To let the ends of a drone's booms come off for transport, each of four joints (40 a year) needs a sleeve that is bonded on a 19.9 mm carbon tube ending 85 mm inside the joint's face, and that takes a 19.92 mm spigot 40 mm deep from that face. A round connector of 19.9 mm sits behind the spigot, from 40 to 52 mm in, and its leads, two of 2.2 mm and up to three thin ones, come from below the tube; two M2 screws cross from above into the spigot, 6 and 15 mm from the face. A motor pulls with 11 N, 220 mm beyond the face, and an index pin beside the joint limits the sleeve to 24 mm in diameter.

The spigot has to slide in by hand without rattling, which calls for a bored metal surface. I take drawn 6061-T6 tube, saw it to 110 mm and bore it from both ends to 20 mm, so that the spigot has 0.08 mm of play. Outside it is 22 mm. The length gives 25 mm of bond on the carbon tube.

The leads enter through a window in the underside, 23 mm long and 13 mm wide, milled in the free stretch between the tube's end and the connector. Its corners are rounded to 3.5 mm.

That window is the weakest section. The motor's lever there is about 300 mm, so the moment is 11 × 0.3 = 3.3 N m, and the open section sees about 20 MPa, far below the alloy's yield.

The lock screws pass through two 2.2 mm holes on top. Both mouths are chamfered, to guide the tube and the spigot in.

The model, in CadQuery:

```python
"""Boom sleeve. Bonded on the carbon tube; it takes the spigot. The cables enter it from below.

x runs along the tube toward the joint, whose face is at x = 410; z points up.
"""

import cadquery as cq

LEAD_IN = 0.3
BOOM_JOINT = 410
CORE_D = 20
SLEEVE_D, SLEEVE_FROM, SLEEVE_WINDOW = 22, 300, (338, 23, 13)
LOCK_PITCH = 9
LOCK_X = 399.5
CLEAR = {1.7: 2, 2: 2.2, 2.5: 2.8, 3: 3.4, 4: 4.5}

LOCK_SCREWS = [(LOCK_PITCH / 2, 0), (-LOCK_PITCH / 2, 0)]


def sleeve_window():
    return (
        cq.Workplane("XY")
        .center(SLEEVE_WINDOW[0], 0)
        .rect(*SLEEVE_WINDOW[1:])
        .extrude(-SLEEVE_D)
        .edges("|Z")
        .fillet(3.5)
    )


sleeve = (
    cq.Workplane("YZ", origin=(SLEEVE_FROM, 0, 0))
    .circle(SLEEVE_D / 2)
    .circle(CORE_D / 2)
    .extrude(BOOM_JOINT - SLEEVE_FROM)
    .edges("%CIRCLE")
    .edges(cq.selectors.RadiusNthSelector(0))
    .chamfer(LEAD_IN)
)

lock_holes = (
    cq.Workplane("XY")
    .pushPoints([(LOCK_X + x, y) for x, y in LOCK_SCREWS])
    .circle(CLEAR[2] / 2)
    .extrude(SLEEVE_D)
)

result = sleeve.cut(sleeve_window()).cut(lock_holes)
```
